On the outside of a feeder drive's side plate, two M5 screws clamp the magnet through adjusting slots. I want one part under both screws that spreads their load over the slots and moves along with them.

Datum: midway between the screws, which sit one above the other at ±11 mm. Each slot is 11 mm long, lying across that line, and 6.5 mm high. The screws carry 10 mm washers, are tightened to about 5 kN each and move up to 3 mm rearward from the middle of the slots. The lip of a cable grommet begins 12 mm behind the screw line, and the plate's upper edge is 31 mm above the datum. Dry indoor air, in plain view. 3,000 a year, two to a drive.

A 10 mm washer over a 6.5 mm slot bears on less than 2 mm at either side and would dig into the plate. A flat strip across both slots gives the load more to stand on: it bears on the 15.5 mm between the slots and on about 7 mm beyond each.

It is stamped from 1.5 mm DC01 steel, 43 x 14 mm with 2 mm corners, tumbled and nickel-plated. The 14 mm width covers the 11 mm slots with the screws in mid-slot, and still clears the grommet by 2 mm when the magnet is moved 3 mm back. Two 5.5 mm holes at 22 mm pitch fit the M5 screws closely, so the strip slides with them.

The part in build123d (millimetres):

```python
"""Washer strip, lying flat: the line through the screws, upright on the drive, runs along X here."""

from build123d import *

CLEAR = 5.5  # ISO 273, for M5
CLAMP_H, CLAMP_T, CLAMP_R = 14, 1.5, 2
STRIP_L = 43
STRIP_PITCH = 22
rows = [0]
thickness = CLAMP_T
width = STRIP_L
pitch = STRIP_PITCH
slot = None

with BuildPart() as flat:
    with BuildSketch():
        with Locations((0, (rows[0] + rows[-1]) / 2)):
            RectangleRounded(width, rows[-1] - rows[0] + CLAMP_H, CLAMP_R)
            if slot:
                SlotOverall(*slot, rotation=90, mode=Mode.SUBTRACT)
        with Locations(*[(0, y) for y in rows]), GridLocations(pitch, 0, 2, 1):
            Circle(CLEAR / 2, mode=Mode.SUBTRACT)
    extrude(amount=thickness)

result = flat.part
```
